- Needed: 80 a year, two in each pallet turner.
- Purpose: to hold the upper end of a steel guide post, 19.96 mm in diameter, under the roof of a welded gripping head. A jaw slides on the post.
- Lower end: the post sits in an 8 mm plate; its foot is 137 below the roof. Both seats must be in line after welding.
- The post goes in and out from below, and must not drop out. It has a groove 4.2 wide and 17 in diameter, centred 7 below the roof.
- Side load: up to 4.1 kN, backward, when a board is caught by the jaw's tip.
- Space about the post's axis: a cylinder 23 ahead, sheet 31 behind, walls 49 to the inner side and 51 to the outer. The jaw's slider rises to 15 below the roof.

The slider leaves 15 mm under the roof, so the pad is 12 mm thick and keeps 3 clear. It is cut from S355 plate, 40 x 36 mm, and welded in place.

Its 20 mm bore is finished after welding, by one long reamer that comes up through the lower plate. The roof closes the top, so the bore ends there in a countersink, 24 mm wide and 2 deep, where the reamer runs out without touching the roof. A small lead-in at the bottom guides the post.

Less the lead-in, the countersink and the post's groove, 5.3 mm of bore carries the post: 4,100 / (20 x 5.3) = 39 MPa, which is low for steel.

An M6 hole from the front, 5 mm above the underside, meets the groove. A dog-point screw there keeps the post from dropping, and lies on the side away from the load.

CAD program (FreeCAD, mm):

```python
"""Post pad, about the post's axis: its underside is on z = 0, the roof on z = 12, and the front is toward -x."""

import FreeCAD as App
import Part
from FreeCAD import Vector

MINUS_X = Vector(-1, 0, 0)
MINUS_Z = Vector(0, 0, -1)
LEAD_IN = 0.5
CHEEK_T = 20
POST_SEAT = 20
PAD, PAD_RUN_OUT, PAD_SCREW_H = (40, 36, 12), 24, 5  # the reamer ends in a countersink under the head's top


def seat(d, *mouths):
    """The room of a through bore about z with a lead-in at each mouth (z, way out)."""
    bore = Part.makeCylinder(d / 2, 4 * CHEEK_T, Vector(0, 0, -2 * CHEEK_T))
    for z, way in mouths:
        bore = bore.fuse(Part.makeCone(d / 2 + LEAD_IN, d / 2, LEAD_IN, Vector(0, 0, z), way * -1))
    return bore


pad = Part.makeBox(*PAD, Vector(-PAD[0] / 2, -PAD[1] / 2, 0))
pad = pad.cut(seat(POST_SEAT, (0, MINUS_Z)))

run_out_h = (PAD_RUN_OUT - POST_SEAT) / 2
pad = pad.cut(Part.makeCone(POST_SEAT / 2, PAD_RUN_OUT / 2, run_out_h, Vector(0, 0, PAD[2] - run_out_h)))

pad = pad.cut(Part.makeCylinder(6 / 2, PAD[0] / 2, Vector(-PAD[0] / 2, 0, PAD_SCREW_H), MINUS_X * -1))

result = pad.removeSplitter()
Part.show(result)
```
